This is the outer body of a folding blade for a 1,270 mm, two-bladed lifting rotor that turns anticlockwise seen from above. Radii are from the rotor's axis.

1. One blade lifts 61 N at 1,580 rpm, and 110 N at 2,120 rpm.
2. Its root turns about an upright pivot at radius 42 mm, between two flat washers, 40 mm across and 15.8 mm apart.
3. It encloses a finished core of PA6-GF30 and must be one with it. The core has an eye, 33 mm across and 5.7 mm thick, with an 18 mm hub that reaches both washers. A tongue runs out to radius 390 mm, about 5 mm thick at the root and 2 mm at its end. Three 4 mm pips on it reach the finished faces.
4. Sun, rain and field chemicals.
5. 4,000 a year.

The body is injection-moulded over the core in the same PA6-GF30, so that the two shots join and shrink alike. With the core inside, the 15.8 mm root needs only about 5 mm of new plastic on each side, which can cool without voids. The gate is at the root, on a small flat land.

The root is a 40 mm disc that fills the washers. From there the section thins from 15 mm to 1.8 mm at the tip, since bending is greatest at the shank. I estimate 17 MPa there at the lower speed and 26 at the higher, to be tested.

The chord is 71 mm at radius 150 and 40 mm at 550. The pitch falls from 19.5 degrees to 9.5 at the tip, because the outer blade meets the air faster. The tip sits 10 mm high, so that the outward pull works against the lift's bending. The trailing edge is kept 0.8 mm thick for the mould to fill.

The model, in CadQuery:

```python
"""Anticlockwise blade. The origin is on the pivot's axis, 42 mm from the rotor's, midway between the washers; x points outward and z up."""

from math import radians, sqrt, tan
import cadquery as cq

ROTOR_R = 635
PIVOT_R = 42
ROOT_D = 40
ROOT_T = 15.8
BLADE_ROWS = [(50, 17, -15, 0, 14.7, -1.3), (75, 19, -23, 8, 14.5, -1.9), (105, 22, -37, 16, 12.5, -1.2), (150, 23, -44, 19.5, 9.8, 0), (220, 23, -41, 18.5, 8.2, 1), (300, 23, -36, 16, 7.1, 2),
              (390, 23, -29, 13.5, 5.8, 4), (480, 22, -23, 12, 4.5, 6), (550, 20, -19, 11, 3.5, 8), (595, 14, -17, 10, 2.7, 9), (620, 6, -16, 9.5, 2.2, 9.5), (ROTOR_R, -4, -15, 9.5, 1.6, 10)]
BLADE_CAMBER, BLADE_EDGE = 0.04, 0.8
SPAR_SHARE, SPAR_LEAD, SPAR_TRAILS = 0.36, 0.09, (0.8, 0.78, 0.75, 0.7, 0.62, 0.55, 0.45)  # shares of the blade's thickness and of its chord, row by row
SPAR_EYE, SPAR_HUB, PIP_D, PIP_ROWS = 33, 18, 4, (3, 5, 6)


def peg(d, z0, z1, draft=0, at=(0, 0)):
    """A round of diameter d at z0 that narrows by its draft toward z1."""
    foot, axis, h = cq.Vector(*at, z0), cq.Vector(0, 0, z1 - z0), abs(z1 - z0)
    return cq.Solid.makeCone(d / 2, d / 2 - h * tan(radians(draft)), h, foot, axis) if draft else cq.Solid.makeCylinder(d / 2, h, foot, axis)


def blade_point(row, s, side, hand):
    """On the section at a share s of the chord: upper face (side 1), camber line (0) or lower face (-1)."""
    r, lead, trail, angle, thick, rise = row
    y = lead + (trail - lead) * s
    half = 5 * thick * (0.2969 * sqrt(s) - 0.126 * s - 0.3516 * s**2 + 0.2843 * s**3 - 0.1036 * s**4) + BLADE_EDGE / 2 * s  # NACA four-digit form
    return cq.Vector(r - PIVOT_R, hand * y, rise + y * tan(radians(angle)) + 4 * BLADE_CAMBER * (lead - trail) * s * (1 - s) + side * half)


def blade_foil(hand):
    shares = [(k / 8) ** 2 for k in range(9)]
    sections = []
    for row in BLADE_ROWS:
        upper, lower = ([blade_point(row, s, side, hand) for s in shares] for side in (1, -1))
        sections.append(cq.Wire.assembleEdges([*(cq.Edge.makeSpline(p, parameters=list(range(9))) for p in (upper[::-1], lower)), cq.Edge.makeLine(lower[-1], upper[-1])]))
    return cq.Solid.makeLoft(sections)


def blade_body(hand):
    """Solid from root to tip: the shank bears 17 MPa in a loaded hover and 26 at full thrust."""
    top, rim = ROOT_T / 2, ROOT_D / 2
    land = cq.Workplane("XY").center(1.95 - rim, 0).rect(4, 8).extrude(top / 2, taper=0.6)  # land of the gate
    root = cq.Workplane(obj=peg(ROOT_D, 0, top, 2)).union(land).mirror("XY", union=True)
    return cq.Workplane(obj=blade_foil(hand)).union(root)


def spar_body(hand):
    """The first shot. Its hub and pips hold it in the blade's mould; they are overlong here"""
    sections = []
    for row, trail in zip(BLADE_ROWS, SPAR_TRAILS):
        shares = (SPAR_LEAD, (SPAR_LEAD + trail) / 2, trail)
        sections.append(cq.Wire.makePolygon([blade_point(row, s, side * SPAR_SHARE, hand) for side in (1, -1) for s in shares[::side]], close=True))
    spar = (
        cq.Workplane(obj=peg(SPAR_EYE, 0, SPAR_SHARE * ROOT_T / 2, 1))
        .union(cq.Workplane(obj=peg(SPAR_HUB, 0, ROOT_T, 1)))
        .mirror("XY", union=True)
        .union(cq.Workplane(obj=cq.Solid.makeLoft(sections, True)))
    )
    for k in PIP_ROWS:
        x, y, z = blade_point(BLADE_ROWS[k], 0.22, 0, hand).toTuple()
        spar = spar.union(cq.Workplane(obj=peg(PIP_D, z - ROOT_T / 2, z + ROOT_T / 2, at=(x - PIP_D, y))))
    return spar


def blade(hand):
    """Moulded over a spar of the same nylon, so that neither shot is thick enough to leave voids in the root"""
    return blade_body(hand).cut(spar_body(hand))


result = blade(1)
```
